A metal cage pokes through the bezel of a network switch, and its roof must be grounded to the bezel's upper edge along the whole width. Design the contact that does this.

The roof is flat nickel silver, 0.25 mm thick and 114.25 mm wide. Measured back from its front edge, the bezel lies from 2.6 to 4.3 mm. Its edge is 0.475 mm above the roof and may be 0.15 mm higher or lower. The bezel slides on from the front. At 6.8 mm back, folded tabs 0.25 mm high begin, and the contact must stay clear of them when pressed. Contacts should be no more than 3 mm apart. Service runs from -55 to 105 °C, and we need 200,000 a year.

The gap varies from 0.325 to 0.625 mm, so the contact needs travel at a low force. I use extra-hard 301 stainless foil, 0.05 mm thick, slit, arched and cut off in a progressive die.

The arch stands 0.72 mm high with its crest 4.1 mm back, under the bezel. It is therefore pressed by 0.10 mm at the widest gap and 0.40 mm at the narrowest. Its front slope lets the bezel ride up.

Slits of 0.3 mm make 40 fingers at 2.85 mm pitch, so each follows the edge on its own. They start 1.3 mm back and leave a continuous flat band in front, which is laser welded to the roof with one spot a finger. The rear tips are free to slide. They end at 6.2 mm, and even an arch pressed quite flat would grow by only 0.21 mm, short of the tabs at 6.8.

The part in FreeCAD (millimetres):

```python
"""Top spring."""

import math

import FreeCAD as App
import Part
from FreeCAD import Vector

PORTS = 8
PITCH = 14.25
FOIL, FOIL_R = 0.05, 1  # extra-hard strip
ARCH = [(0, 0), (1.5, 0), (2.6, 0.45), (4.2, 0.7), (6.2, 0)]  # back from the mouth, out from the wall; low enough to spring back
RUN_OUT = ARCH[-1][0] + 1  # cuts that end here are open at the finger tips
SPRING_W, FINGERS_A_PORT, SLIT_W, SLIT_X = PORTS * PITCH, 5, 0.3, 1.3
FINGER_PITCH = PITCH / FINGERS_A_PORT
ACROSS = Vector(0, -1, 0)


def bent_strip(midline, width, radius, thickness):
    """Sheet bent along a midline of (along, out) points, its width centred on y."""
    r = radius + thickness / 2
    h = thickness / 2
    points = [Vector(x, -width / 2, z + h) for x, z in midline]
    ways = [(b - a).normalize() for a, b in zip(points, points[1:])]

    # each bend: start, middle and end of its arc, each with the normal there
    bends = []
    for corner, u, v in zip(points[1:-1], ways, ways[1:]):
        turn = math.copysign(1, u.cross(v).dot(ACROSS))
        setback = r * math.tan(u.getAngle(v) / 2)
        n_in, n_out = ACROSS.cross(u), ACROSS.cross(v)
        n_mid = (n_in + n_out).normalize()
        start, end = corner - u * setback, corner + v * setback
        middle = start + n_in * (turn * r) - n_mid * (turn * r)
        bends.append([(start, n_in), (middle, n_mid), (end, n_out)])

    first, n_first = points[0], ACROSS.cross(ways[0])
    last, n_last = points[-1], ACROSS.cross(ways[-1])

    profile = []
    p = first + n_first * h
    for bend in bends:
        a, m, b = [q + n * h for q, n in bend]
        profile += [Part.LineSegment(p, a), Part.Arc(a, m, b)]
        p = b
    tip_out, tip_in = last + n_last * h, last - n_last * h
    profile += [Part.LineSegment(p, tip_out), Part.LineSegment(tip_out, tip_in)]
    p = tip_in
    for bend in reversed(bends):
        b, m, a = [q - n * h for q, n in bend]
        profile += [Part.LineSegment(p, a), Part.Arc(a, m, b)]
        p = b
    mouth_in, mouth_out = first - n_first * h, first + n_first * h
    profile += [Part.LineSegment(p, mouth_in), Part.LineSegment(mouth_in, mouth_out)]

    wire = Part.Wire([curve.toShape() for curve in profile])
    return Part.Face(wire).extrude(Vector(0, width, 0))


def top_cuts():
    """The slits between the fingers."""
    r = SLIT_W / 2
    a, b = Vector(SLIT_X + r, r, -1), Vector(SLIT_X + r, -r, -1)
    c, d = Vector(RUN_OUT, -r, -1), Vector(RUN_OUT, r, -1)
    outline = Part.Wire([
        Part.Arc(a, Vector(SLIT_X, 0, -1), b).toShape(),
        Part.LineSegment(b, c).toShape(),
        Part.LineSegment(c, d).toShape(),
        Part.LineSegment(d, a).toShape(),
    ])
    slit = Part.Face(outline).extrude(Vector(0, 0, 2))
    return [
        slit.translated(Vector(0, i * FINGER_PITCH - SPRING_W / 2, 0))
        for i in range(1, PORTS * FINGERS_A_PORT)
    ]


foil = bent_strip(ARCH, SPRING_W, FOIL_R, FOIL).cut(top_cuts())

result = foil
Part.show(result)
```
